Background: in an RC servo this gear turns above the motor's pinion. Its 1.5 mm pin can't reach the deck and stands on a small bridge instead, which the gear must clear all round.

Requirements, from the gear's lower face on the pin's axis, z up, in mm:
- Bridge: 7.0 across up to z 1.5, then 4.4 across up to z 4.1, where the free pin begins. Upper thrust face z 10.5.
- Driven toward +y by a 10-tooth pinion, module 0.3, shift +0.4, centres 9.0, z -0.5 to 1.95; ratio 50 : 10.
- Drives a 35-tooth wheel on that same neighbouring axis: module 0.4, shift -0.4, z 7.3 to 10.3; ratio 35 : 10. Below it a 7.3 pinion spins, z 2 to 7.3.
- Another wheel passes under this one at z -0.5.
- Teeth 20 degrees; 0.046 N m stalled, 650 rpm, greased.
- 100,000 a year.

The bridge makes the gear a hat. Its hub is hollow, 7.6 mm inside at the mouth, so it passes the 7.0 mm bridge with 0.3 mm a side. Outside it is 9.8 mm, which leaves 0.45 mm to the neighbour's pinion and a wall of about 1.1 mm.

From the 1.2 mm roof a sleeve hangs down inside to z 4.2, just above the bridge. With the pinion it gives a 1.53 mm bore 6.2 mm long, of which 5.6 mm bears on the pin, between the lead-ins.

The 50-tooth wheel is 1.5 mm wide and 15.4 mm across. The 10-tooth pinion on top has module 0.4 and a shift of +0.4 against undercut; at the stall its teeth push with 0.046 / 0.002 = 23 N.

Acetal runs well on steel and doesn't swell like nylon. It is moulded with both sets of teeth and the bore in one mould half, so they run true. Three wells under the wheel keep the gate stubs clear of the wheel below.

The part in CadQuery (millimetres):

```python
"""Second gear."""

from math import acos, cos, degrees, pi, radians, sin, tan
import cadquery as cq

EASE = 0.1  # draft on the diameter of a short boss or bore
PLAY = 0.03  # on the diameter, in bearings and pilots; their core pins and inserts are ground to suit the first shots
LEAD_IN = 0.3
STAGE_2 = (0.3, 10, 50, 0.4, -0.4, 0.03)
STAGE_3 = (0.4, 10, 35, 0.4, -0.4, 0.02)
PRESSURE_ANGLE = 20
ROOT_ROUND = 0.5  # modules; each tooth gap ends in one arc that deep
THIN_PINION = 0.01  # with the wheels' backlash and the play in the bearings, the output has 1.4 degrees of free turn
END_PLAY = 0.1  # at each thrust face of the case
FACE_GAP = 0.5  # between wheels that pass over each other; end play takes up half of it at most
PIN_D = 1.5
PIN_BORE = PIN_D + PLAY  # in the gears
PIN_BOSS_D = 3.6
GEAR1_Z, GEAR1_FACE, GEAR2_FACE, OUTPUT_FACE, GEAR3_FACE = 23.0, 1.0, 1.5, 4.8, 3.0
GEAR2_Z = GEAR1_Z + GEAR1_FACE + FACE_GAP
GEAR3_Z = GEAR2_Z + GEAR2_FACE + FACE_GAP
GEAR3_PINION_L = OUTPUT_FACE + FACE_GAP
GEAR3_L = GEAR3_PINION_L + GEAR3_FACE
GEAR2_L = GEAR3_Z + GEAR3_L + END_PLAY - GEAR2_Z
HAT_L = GEAR3_Z + OUTPUT_FACE - GEAR2_Z
HAT_D, HAT_BORE, HAT_ROOF, HAT_HUB_Z = 9.8, 7.6, 1.2, 4.2  # gear 2's hollow hub
GATE_WELLS, GATE_WELL_D, GATE_WELL_DEEP, GATE_WELL_R = 3, 1.4, 0.4, 5.0  # under its wheel, for the gates' stubs


def polar(r, angle):
    return (r * cos(radians(angle)), r * sin(radians(angle)))


def turned(*points):
    """A solid about the Z axis, through (diameter, z) points from the bottom up."""
    profile = [(0, points[0][1]), *[(d / 2, z) for d, z in points], (0, points[-1][1])]
    return cq.Workplane("XZ").polyline(profile).close().revolve(360, (0, 0, 0), (0, 1, 0))


def involute_teeth(module, count, shift, thin, first):
    """Outline of a spur gear whose first tooth points along the angle first."""
    pitch_r = module * count / 2
    base_r = pitch_r * cos(radians(PRESSURE_ANGLE))
    root_r, tip_r = pitch_r + module * (shift - 1.25), pitch_r + module * (shift + 1)
    thickness = module * (pi / 2 + 2 * shift * tan(radians(PRESSURE_ANGLE))) - thin

    def involute(r):
        angle = acos(base_r / max(r, base_r))
        return tan(angle) - angle

    def flank(r, side, middle):
        return polar(r, middle + side * degrees(thickness / 2 / pitch_r + involute(pitch_r) - involute(r)))

    clear_r = root_r + module * ROOT_ROUND
    foot_r = max(base_r, clear_r)
    middle_r = 0.55 * foot_r + 0.45 * tip_r
    step = 360 / count
    outline = cq.Workplane("XY").moveTo(*flank(clear_r, -1, first))
    for k in range(count):
        middle = first + k * step
        if foot_r > clear_r:
            outline = outline.lineTo(*flank(foot_r, -1, middle))
        outline = (
            outline.threePointArc(flank(middle_r, -1, middle), flank(tip_r, -1, middle))
            .threePointArc(polar(tip_r, middle), flank(tip_r, 1, middle))
            .threePointArc(flank(middle_r, 1, middle), flank(foot_r, 1, middle))
        )
        if foot_r > clear_r:
            outline = outline.lineTo(*flank(clear_r, 1, middle))
        outline = outline.threePointArc(polar(root_r, middle + step / 2), flank(clear_r, -1, middle + step))
    return outline.close()


def pinion_teeth(stage, tooth_toward, start, end):
    """A pinion from the height start up to end, where its teeth are chamfered to slide into mesh."""
    module, count, _, shift, *_ = stage
    tip_d = module * (count + 2 + 2 * shift)
    blank = turned((tip_d + 2 * LEAD_IN, start), (tip_d + 2 * LEAD_IN, end - 2 * LEAD_IN), (tip_d - 2 * LEAD_IN, end))
    teeth = involute_teeth(module, count, shift, THIN_PINION, tooth_toward).extrude(end - start)
    return teeth.translate((0, 0, start)).intersect(blank)


def wheel_teeth(stage, gap_toward):
    module, _, count, _, shift, thin = stage
    return involute_teeth(module, count, shift, thin, gap_toward + 180 / count)


def pin_bore(bottom, top):
    """A gear's running bore, with a lead-in at each end."""
    mouth = PIN_BORE + LEAD_IN
    return turned((mouth, bottom), (PIN_BORE, bottom + LEAD_IN), (PIN_BORE, top - LEAD_IN), (mouth, top))


ceiling = HAT_L - HAT_ROOF
gear = wheel_teeth(STAGE_2, 90).extrude(GEAR2_FACE)
gear = gear.union(turned((HAT_D, GEAR2_FACE), (HAT_D - EASE, HAT_L - LEAD_IN), (HAT_D - EASE - 2 * LEAD_IN, HAT_L)))
gate_well = turned((GATE_WELL_D, 0), (GATE_WELL_D - 2 * EASE, GATE_WELL_DEEP))
for k in range(GATE_WELLS):
    gear = gear.cut(gate_well.translate((*polar(GATE_WELL_R, 90 + k * 360 / GATE_WELLS), 0)))
gear = (
    gear.union(pinion_teeth(STAGE_3, 90, HAT_L, GEAR2_L))
    .cut(turned((HAT_BORE, 0), (HAT_BORE - 1.5 * EASE, ceiling - LEAD_IN), (HAT_BORE - 1.5 * EASE - 2 * LEAD_IN, ceiling)))
    .union(turned((PIN_BOSS_D, HAT_HUB_Z), (PIN_BOSS_D + 2 * EASE, ceiling)))
    .cut(pin_bore(HAT_HUB_Z, GEAR2_L))
)

result = gear
```
